This is the platform of an indoor research vehicle. It stands on one central post and carries an animal's seat, a laser scanner and a rear rack. Sizes are from the post's axis. Four M8 bolts at ±78 mm across and ±75 mm along clamp it between the post's plate and the seat's bearers. The scanner's plate and hood need M4 screws at ±95 across, 310 ahead, and ±62 across, 225 ahead. Stiffening strips take M5 screws at ±205 across: 210 ahead, 30 and 220 behind. The rack's M5 screws are at ±205, 341 behind. A cable bundle passes through a 20 mm grommet 135 to the right and 147 ahead, and an M4 earth screw sits 125 to the right and 121 ahead. A handler may lean on the front edge with 300 N. Five a year.

Flat plate is enough, because everything on the deck bolts down to it. The outline, 440 × 690 mm, takes in the scanner 310 mm ahead and the rack 341 mm behind, with 10 to 30 mm of edge beyond their screws.

Stiffness sets the thickness. With 300 N on the front edge, 245 mm beyond the front bolts, a 10 mm aluminium plate bends 0.6 mm. A 6 mm plate would bend 2.7 mm and tilt the scanner. The stress is only 10 MPa. 6061-T6 keeps the weight to about 8 kg, where steel of the same size would weigh three times as much.

At 10 mm the plate also holds M4 threads directly, so the scanner, hood and earth screws need no nuts underneath. The M8 and M5 fixings pass through 9 and 5.5 mm clearance holes. The laser cuts the outline, with 5 mm corners, and the grommet's hole; the rest is drilled and tapped in a jig.

The part in build123d (millimetres):

```python
"""Deck. The post's axis stands at x = 0, y = SEAT_Y, which is 115 ahead of the origin.
The front points to -y and the right to -x; the underside lies at z = 0."""

import math
from collections import namedtuple
from build123d import *

Z = Vector(0, 0, 1)
PITCH = {3: 0.5, 4: 0.7, 5: 0.8, 6: 1, 8: 1.25, 10: 1.5, 12: 1.75}  # ISO metric coarse
SINK = {3: 6.8, 5: 11.3}  # countersinks for ISO 10642 heads
Holes = namedtuple("Holes", "kind d depth along spots")
CLEAR = {3: 3.4, 4: 4.5, 5: 5.5, 6: 6.6, 8: 9}


def pairs(x, *ys):
    return [(side * x, y) for y in ys for side in (1, -1)]


def down(kind, d, spots, top, depth=None):
    """Holes from the face z = top, through to z = 0 unless a depth is given."""
    return Holes(kind, d, depth or top, -Z, [(x, y, top) for x, y in spots])


SEAT_Y = -115
DECK_T = 10
DECK_W = 440
DECK_FRONT = -435
DECK_REAR = 255
BEARER_X = 78
SEAT_BOLTS = pairs(BEARER_X, SEAT_Y - 75, SEAT_Y + 75)
STRIP_W = 30
STRIP_SCREW_YS = (105, -85, -325)
STRIP_X = (DECK_W - STRIP_W) / 2
RACK_X = 205
RACK_Y = 226
HOOD_Y = -356
HOOD_SCREWS, PLATE_SCREWS = pairs(62, HOOD_Y + 16), pairs(95, -425)
GROMMET_D, DECK_GROMMET, EARTH_AT = 20, (-135, -262), (-125, -236)
DECK_HOLES = [down("drill", CLEAR[8], SEAT_BOLTS, DECK_T), down("drill", CLEAR[5], pairs(STRIP_X, *STRIP_SCREW_YS) + pairs(RACK_X, RACK_Y), DECK_T),
              down("tap", 4, HOOD_SCREWS + PLATE_SCREWS + [EARTH_AT], DECK_T)]


def outline(corners, grow=0):
    """A face within corners (x, y, radius), listed anticlockwise; grow moves all sides outward, or each by its own amount."""
    count = len(corners)
    grow = grow if isinstance(grow, list) else [grow] * count
    points = [Vector(c[0], c[1]) for c in corners]
    ways = [(points[(k + 1) % count] - points[k]).normalized() for k in range(count)]
    bends = []
    for k, corner in enumerate(corners):
        before, after = ways[k - 1], ways[k]
        sine = before.cross(after).Z
        tip = points[k] + (before * grow[k] - after * grow[k - 1]) / sine
        radius = corner[2] + math.copysign(1, sine) * (grow[k - 1] + grow[k]) / 2 if len(corner) > 2 and corner[2] else 0
        half = abs(math.atan2(sine, before.dot(after))) / 2
        reach, inward = radius * math.tan(half), (after - before).normalized()
        bends.append((tip - before * reach, tip + inward * (radius / math.cos(half) - radius), tip + after * reach))
    edges = []
    for k, (start, middle, end) in enumerate(bends):
        if (end - start).length > 1e-6:
            edges.append(Edge.make_three_point_arc(start, middle, end))
        if (bends[(k + 1) % count][0] - end).length > 1e-6:
            edges.append(Edge.make_line(end, bends[(k + 1) % count][0]))
    face = Face(Wire(edges))
    return face if face.normal_at().Z > 0 else -face


def oblong(x0, x1, y0, y1, radius=0):
    return outline([(x0, y0, radius), (x1, y0, radius), (x1, y1, radius), (x0, y1, radius)])


def drill(groups):
    """Cuts groups of holes in the piece that is being built."""
    hanging = dict(align=(Align.CENTER, Align.CENTER, Align.MAX), mode=Mode.SUBTRACT)
    for kind, d, depth, along, spots in groups:
        with Locations(*[Plane(spot, z_dir=-along) for spot in spots]):
            Cylinder((CLEAR[d] if kind == "sink" else d) / 2, depth, **hanging)
            if kind == "blind tap":
                Cylinder((d - PITCH[d]) / 2, depth + 3 * PITCH[d], **hanging)
            if kind == "blind ream":
                Cylinder(round(d - 0.2, 1) / 2, depth + 0.5, **hanging)
            if kind == "sink":
                Cone(CLEAR[d] / 2, SINK[d] / 2, (SINK[d] - CLEAR[d]) / 2, **hanging)


with BuildPart() as deck:
    with BuildSketch():
        add(oblong(-DECK_W / 2, DECK_W / 2, DECK_FRONT, DECK_REAR, 5))
        with Locations(DECK_GROMMET):
            Circle(GROMMET_D / 2, mode=Mode.SUBTRACT)
    extrude(amount=DECK_T)
    drill(DECK_HOLES)

result = deck.part
```
